Behind the propeller of an underwater survey vehicle the water should close smoothly, without a blunt hub end. This tail cone does that and covers what holds the propeller.

Datum: the hub's aft face, z aft. The hub is 80 mm across, acetal, with a flat face. On the axis stands a washer, 24 mm across and 2.5 mm thick, then an M12 locknut, 18 mm across flats, up to z = 17. The stainless shaft goes on to z = 42 with its M12 thread. Three screw heads lie sunk in the hub's face at radius 29 and should be covered.

The propeller turns at 300 rpm, up to 340, at 3 knots. It works in seawater down to 200 m and must come off by hand or strap wrench to reach the nut. We need six a year.

The shaft's free thread is the obvious fixing: the cone screws straight onto it, with no screws of its own in the water's way. A locking patch keeps it from working loose.

It starts at the hub's 80 mm and closes along an arc to a 16 mm blunt tip, 76 mm behind the hub. A full point would add length and chip on deck. A recess of 28 mm, 18 mm deep, clears the locknut's 20.8 mm corners and the washer. The M12 thread starts there and is 27 mm deep, so 24 mm of shaft engages, two diameters, which suits a thread in plastic. The flat rim outside the recess bears on the hub and covers the three screws.

Acetal carries the small load, does not corrode and sets up no cell with the stainless shaft. The round shape is turned from bar.

The model, in build123d:

```python
"""Spinner."""

from collections import namedtuple
from build123d import *

PITCH = {3: 0.5, 4: 0.7, 5: 0.8, 6: 1, 8: 1.25, 10: 1.5, 12: 1.75, 12.7: 1.27, 16: 2, 20: 2.5}  # 12.7 is 1/2-20 UNF
TAP_DRILL = {3: 2.5, 4: 3.3, 5: 4.2, 6: 5, 8: 6.8, 10: 8.5, 12: 10.2, 12.7: 11.5, 16: 14, 20: 17.5}


def cut(tool, places):
    add([(p if isinstance(p, Location) else Pos(*p)) * tool for p in places], mode=Mode.SUBTRACT)


def revolved(points):
    """A solid about z from (r, z) corners; a third number chamfers that corner."""
    spots = [Vector(p[0], 0, p[1]) for p in points]
    outline = []
    for k, p in enumerate(points):
        here, before, after = spots[k], spots[k - 1], spots[(k + 1) % len(points)]
        outline += [here + (n - here).normalized() * p[2] for n in (before, after)] if len(p) > 2 else [here]
    return Solid.revolve(Face(Wire.make_polygon(outline)), 360, Axis.Z)


Hole = namedtuple("Hole", "kind place d depth sink")
HOLE_TABLE = []


def hole(kind, places, d, depth, outline, sink=0):
    HOLE_TABLE.extend(Hole(kind, place, d, depth, sink) for place in places)
    cut(revolved([(0, 1), *outline, (0, outline[-1][1])]), places)


def tap(places, d, depth):
    """A blind thread, with the tap drill's three pitches below it."""
    core, floor = TAP_DRILL[d] / 2, depth + 3 * PITCH[d]
    hole("tap", places, d, depth, [(d / 2, 1), (d / 2, -depth), (core, -depth), (core, -floor)])


def bottom(points, z=0):
    return [Pos(x, y, z) * Rot(180, 0, 0) for x, y in points]


HUB_R = 40
SPINNER_L = 76
SPINNER_RECESS = (28, 18)
SPINNER_THREAD = 27

recess_d, recess = SPINNER_RECESS  # covers the hub's nut
with BuildPart() as spinner:
    with BuildSketch(Plane.XZ):
        with BuildLine():
            ogive = ThreePointArc((HUB_R, 0), (0.8 * HUB_R, SPINNER_L / 2), (8, SPINNER_L))
            Polyline(ogive @ 1, (0, SPINNER_L), (0, recess), (recess_d / 2, recess), (recess_d / 2, 0), (HUB_R, 0))
        make_face()
    revolve(axis=Axis.Z)
    tap(bottom([(0, 0)], recess), 12, SPINNER_THREAD)

result = spinner.part
```
